A servo's output gear turns on two small ball bearings round a fixed, hollow support that stands on an aluminium deck. Heights are in mm from the deck's upper face.

- Bearings: two 4 x 9 x 2.5, from 0.45 to 5.45. Inner rings slide on by hand and need an abutment of at least 4.6.
- Load: 340 N sideways at stall; at worst all of it on the upper ring, at 4.2.
- Deck seat: 8 H6, less 0.01 of anodising, gripping from -1.2 down to a floor at -4.8.
- A sensor shaft, 2 across, passes up the axis. Its 4.5 pilot, with a 0.3 chamfer, reaches -4.6.
- A wheel 12.9 across, axis 8.8 away, runs from -0.7 to 0.1 and is dropped in from above.
- The gear closes over the top at 5.6.
- 1,500 a year.

The bearings' bore and the sensor shaft leave a thin tube to carry 340 N. At the 3.8 mm relief, with a 2.2 mm bore, the section modulus is 4.8 mm³, so the stress is 340 x 3.75 / 4.8 = 266 MPa, and the notch about doubles it. Stainless 420 at 50 HRC yields near 1,300 MPa; aluminium would fail.

The foot is 8.02 mm across, pressed down to the seat's floor, with a tapered lead-in. The spigot is 3.99 mm, so the rings slide on. The relief at its root lets the grinding wheel run out and clears the ring's corner.

The passing wheel comes within 2.35 mm of the axis. The 4.6 mm shoulder lets it drop by with 0.05 mm, and a 4.4 mm waist gives it 0.15 mm where it runs. A 4.8 mm countersink below clears the sensor's pilot and guides its shaft in. Spigot and foot are ground in one holding, to keep them in line.

CAD program (CadQuery, mm):

```python
"""Bearing post. It carries the lower bearings; the potentiometer's shaft passes through it."""

import math
import cadquery as cq

lead_in = 0.3
shift = 0.5
backlash = 0.02
motor_backlash = 0.008
first_backlash = 0.05


class Gear:
    def __init__(self, module, teeth, shift, tip_d, backlash=backlash):
        self.module, self.teeth, self.shift, self.tip_d, self.backlash = module, teeth, shift, tip_d, backlash


motor_gear = Gear(0.3, 9, shift, 3.5, motor_backlash)
first_gear = Gear(0.3, 42, -shift, 12.9, first_backlash)
last_pinion = Gear(0.4, 11, shift, 5.5)
output_gear = Gear(0.4, 33, -shift, 13.6)


def centre_distance(a, b):
    return a.module * (a.teeth + b.teeth) / 2


motor_x = -8.5
middle_x = motor_x + centre_distance(motor_gear, first_gear)
output_x = middle_x + centre_distance(last_pinion, output_gear)
first_wheel_z = (-0.7, 0.1)
gear_gap, end_float = 0.15, 0.1
shim_t = 0.2


class Bearing:
    def __init__(self, bore, d, w, inner_d, outer_d):
        self.bore, self.d, self.w, self.inner_d, self.outer_d = bore, d, w, inner_d, outer_d


lower_bearing = Bearing(4, 9, 2.5, 5.2, 7.5)
lower_bearing_z = 0.45
lower_seat_h = 2 * lower_bearing.w
ring_play = 0.01
spigot_d = lower_bearing.bore - ring_play
well_d, well_z = first_gear.tip_d + 2 * gear_gap, first_wheel_z[0] - shim_t
bay_deck_t, post_seat_d, post_floor_t = 5.6, 8, 0.8
post_press, post_top, post_bore_d, post_sink_d = 0.02, lower_bearing_z + lower_seat_h - end_float, 2.2, 4.8
post_foot_d, post_foot_z = post_seat_d + post_press, (post_floor_t - bay_deck_t, well_z - end_float)
post_d, post_land, post_waist_d = 4.6, 0.15, 2 * (output_x - middle_x) - well_d
post_relief_d, post_relief_w, post_root_r, post_ramp = 3.8, 0.5, 0.2, 30


def span(levels):
    return levels[1] - levels[0]


def rim(part, z, r):
    """The round edges of radius r at height z."""
    return part.edges("%CIRCLE").filter(lambda e: abs(e.radius() - r) < 1e-4 and abs(e.Center().z - z) < 1e-4)


def post_level(z):
    """A level above the deck, measured from the underside of the post's foot."""
    return z - post_foot_z[0]


def post_stem():
    """Radius and height along the bearing post, from the top of its foot up to the spigot."""
    foot, shoulder, slope = post_level(post_foot_z[1]), post_level(lower_bearing_z), math.tan(math.radians(post_ramp))
    land, spigot = shoulder - post_land, shoulder + post_relief_w
    return [(post_waist_d / 2, foot), (post_waist_d / 2, land - (post_d - post_waist_d) / 2 / slope), (post_d / 2, land), (post_d / 2, shoulder),
            (post_relief_d / 2, shoulder), (post_relief_d / 2, spigot - (spigot_d - post_relief_d) / 2 / slope), (spigot_d / 2, spigot)]


stem, top, taper = post_stem(), post_level(post_top), lead_in * math.tan(math.radians(post_ramp))
post = (
    cq.Workplane("XZ")
    .polyline([(0, 0), (post_foot_d / 2 - taper, 0), (post_foot_d / 2, lead_in), (post_foot_d / 2, span(post_foot_z)), *stem, (spigot_d / 2, top), (0, top)])
    .close()
    .revolve(360, (0, 0, 0), (0, 1, 0))
)
waist_root = rim(post, span(post_foot_z), post_waist_d / 2)
relief_root = rim(post, post_level(lower_bearing_z), post_relief_d / 2)
post = waist_root.add(relief_root).fillet(post_root_r)
post = rim(post, top, spigot_d / 2).chamfer(lead_in)
# The countersink clears the potentiometer's pilot and leads its shaft in
post = post.faces("<Z").workplane(origin=(0, 0, 0)).cskHole(post_bore_d, post_sink_d, 90)

result = post
```
